We need the edging for the square end of a 6 m steel cart deck. Take the floor and the middle of the end face as datum.

- The deck plate's underside is at 588 mm. Its straight end edge is 1,755 long and flush with your outer face.
- At both ends the deck edge turns through 69° into a tapered side. The edging there will follow your section and share the corner angle equally.
- Four upright beam webs, 8 thick, stop 45 behind the end face at 200 to 208 and 392 to 400 each side of the middle. Their tips will be cut to reach into your piece and be joined to it.
- Sheet covers below have their top edge at 437. Their posts hang from you, occupying 3 to 33 behind the face. The outermost two stand at 827 to 863 each side of the middle.

It carries under 0.3 kN of covers and takes occasional knocks, indoors. The payload does not pass through it. We need 80 a year.

The edging has to close a visible face, receive the beam webs and offer a flat underside for posts. A channel with its back outward does all three. It is 150 high, 45 deep and 8 thick. That is not a stock rolled size, and a folded channel would have round inside corners that foul the web tips. So I weld it from S235 flats 8 thick: a back 150 high and two flanges 37 wide behind it, with short fillets inside that keep clear of the webs. S235 also welds readily to deck and webs.

The 150 height runs from the deck's underside down to 438, leaving 1 mm above the covers. The lower flange is 45 deep, so posts that end 33 behind the face land fully on it, except the outermost two. At that depth the mitre ends the flange 855 from the middle, so the last 8 of these posts stand on the flange of the tapered edging, which is welded on at the same height. Between the flanges is a pocket 134 high and 37 deep for the tips of the beam webs.

Each end is mitred at 34.5°, half of the 69° corner. The piece is therefore 1,755 long at the outer face and 1,693 at the flange edges. Two saw cuts finish it. There are no holes, because everything that meets it is welded.

CAD program (CadQuery, mm):

```python
"""End band. The origin is the middle of the outer face at half height, 513 above the floor; y points up and z into the cart."""

from math import radians, tan
import cadquery as cq

WIDTH = 2200
TAPER_RUN, TAPER_ANGLE = 580, 21
BAND_H, BAND_D, BAND_T = 150, 45, 8
SIDE_Y = WIDTH / 2
END_Y = SIDE_Y - TAPER_RUN * tan(radians(TAPER_ANGLE))
CORNER_MITRE = (90 - TAPER_ANGLE) / 2

length = 2 * END_Y
start_mitre = CORNER_MITRE
end_mitre = CORNER_MITRE

plan = [(-length / 2, 0), (length / 2, 0), (length / 2 - BAND_D * tan(radians(end_mitre)), BAND_D),
        (-length / 2 + BAND_D * tan(radians(start_mitre)), BAND_D)]
channel = (
    cq.Workplane("XY")
    .workplane(offset=BAND_T)
    .rect(length, BAND_H - 2 * BAND_T)
    .extrude(BAND_D - BAND_T)
)

result = (
    cq.Workplane("XZ")
    .polyline(plan)
    .close()
    .extrude(BAND_H / 2, both=True)
    .cut(channel)
)
```
